- Lowest piece of an exoskeleton's shank: it pivots on the foot and presses a spring there.
- Datum: the ankle axis; x forward, y up.
- Pivot: a 10 mm pin in two flanged bushes, 13 mm outside with 1.5 mm flanges, between foot cheeks 31 mm apart.
- Shank: a prosthetic pyramid with a 32 mm base and an M12 x 1 stud 12 mm long. Its base sits at x = 0, y = 34.
- Spring: 20 mm in diameter, centred at x = 40, top at y = 6.
- Between the cheeks the foot has a flat floor at y = -17, from x = -22 to 22. The ankle must stop against it at 20° toe down and 10° toe up.
- Loads: 540 N down the shank; 40 N m at the spring, which is 1000 N.
- Close to the ground, in wet and grit. Ten a year.

Three points fix the profile: the pyramid above, the spring ahead and the floor below. One milled block of 7075-T6 joins them.

It is 27.8 mm wide, which leaves 0.1 mm beside each bush flange between the cheeks. The top carries an M12 x 1 thread, 13.5 mm deep, well above the bushes' bore.

The arm runs forward to x = 52, so its flat underside at y = 6 covers all but the last 2 mm of the spring. A 12 mm groove from above leaves two ribs of 7.9 mm and a 5 mm floor. At x = 25 they are about 14 mm high, and 1000 N on the 15 mm beyond bends them to roughly 30 MPa.

Two choices are for the wet and grit. The groove runs on, 12 mm wide, out through the tip at x = 52: if it stopped at x = 48, a lip 3 mm above its floor would keep it from draining. The 5 mm floor still ties the ribs. And bare 7075-T6 pits in the wet, so the lever is anodised before the bushes are pressed in. Bore and thread are masked to keep their fits; grease between the bushes and thread-locking compound on the stud keep the wet off them.

The stops need no extra parts. Two rounded heels at x = ±16 are cut to different depths, so the rear one meets the floor at 20° toe down and the front one at 10° toe up.

The model, in FreeCAD:

```python
"""Ankle lever. +y runs up the shank. Its two heels meet the clevis at the ends of the ankle's range. Anodised, with bore and thread masked."""

import math
import FreeCAD as App
import Part
from FreeCAD import Vector

ANKLE_Z = 30
ANKLE_BEND = (-20, 10)
LEAD_IN = 0.5
END_PLAY = 0.1
BUSH_D = 13
BUSH_FLANGE = (16, 1.5)
FORK_GAP = 31
HUB_W = FORK_GAP - 2 * (BUSH_FLANGE[1] + END_PLAY)
DOME_D = 32
PYRAMID_STUD = (12, 1, 12)
LEVER_TOP, LEVER_ARM, LEVER_TIP, LEVER_HEEL = 34, 6, 52, 16
LEVER_GROOVE, GROOVE_W, GROOVE_FLOOR = (29, LEVER_TIP + 2), 12, 11  # the centres of its round ends; the front one lies past the tip, so that the groove drains
FOOT_T = 6
SOLE_T = 3
FOOT_TOP = SOLE_T + FOOT_T - ANKLE_Z
CLEVIS_BASE = 4


def taut(*wheels):
    """The outline of a band drawn anticlockwise round circles (x, y, r); a negative r is a hollow."""
    normals = [math.atan2(b[1] - a[1], b[0] - a[0]) - math.acos((a[2] - b[2]) / math.dist(a[:2], b[:2])) for a, b in zip(wheels, wheels[1:] + wheels[:1])]
    on = lambda w, t: Vector(w[0] + w[2] * math.cos(t), w[1] + w[2] * math.sin(t), 0)
    edges = []
    for k, w in enumerate(wheels):
        a, b = normals[k - 1], normals[k]
        turn = (b - a) % math.tau if w[2] > 0 else -((a - b) % math.tau)
        edges.append(Part.Arc(on(w, a), on(w, a + turn / 2), on(w, b)).toShape())
        edges.append(Part.LineSegment(on(w, b), on(wheels[(k + 1) % len(wheels)], b)).toShape())
    return Part.Face(Part.Wire(edges))


def half_section(*points):
    """A turned outline through (diameter, z)."""
    corners = [Vector(d / 2, 0, z) for d, z in points]
    return Part.Face(Part.makePolygon(corners + corners[:1]))


heels = [(way * LEVER_HEEL, (FOOT_TOP + CLEVIS_BASE + 3 + LEVER_HEEL * math.sin(a)) / math.cos(a), 3) for way, a in zip((-1, 1), (math.radians(abs(b)) for b in ANKLE_BEND))]
half = DOME_D / 2
outline = taut(*heels, (LEVER_HEEL + 9, LEVER_ARM - 6, -6), (LEVER_TIP - 4, LEVER_ARM + 4, 4), (half + 6, LEVER_TOP - 7, -6), (half - 1, LEVER_TOP - 1, 1), (1 - half, LEVER_TOP - 1, 1))
piece = outline.translated(Vector(0, 0, -HUB_W / 2)).extrude(Vector(0, 0, HUB_W))

bore = half_section(
    (0, -HUB_W / 2),
    (BUSH_D + 2 * LEAD_IN, -HUB_W / 2),
    (BUSH_D, -HUB_W / 2 + LEAD_IN),
    (BUSH_D, HUB_W / 2 - LEAD_IN),
    (BUSH_D + 2 * LEAD_IN, HUB_W / 2),
    (0, HUB_W / 2),
).revolve(Vector(0, 0, 0), Vector(0, 0, 1), 360)

groove = taut(*[(x, 0, GROOVE_W / 2) for x in LEVER_GROOVE])
groove = groove.rotated(Vector(0, 0, 0), Vector(1, 0, 0), 90).translated(Vector(0, GROOVE_FLOOR, 0))
groove = groove.extrude(Vector(0, LEVER_TOP - GROOVE_FLOOR, 0))

d, pitch, depth = PYRAMID_STUD[0], PYRAMID_STUD[1], PYRAMID_STUD[2] + 1.5
pilot = (round(d - pitch, 1), round(1.6 * pitch + 0.1, 1))  # (diameter, further depth) of the drilling under a blind thread
thread = half_section(
    (0, 0),
    (d, 0),
    (d, -depth),
    (pilot[0], -depth),
    (pilot[0], -depth - pilot[1]),
    (0, -depth - pilot[1] - pilot[0] / 2 * math.tan(math.radians(20))),
).revolve(Vector(0, 0, 0), Vector(0, 0, 1), 360)
thread.Placement = App.Placement(Vector(0, LEVER_TOP, 0), App.Rotation(Vector(1, 0, 0), -90))

result = piece.cut([bore, groove, thread])
Part.show(result)
```
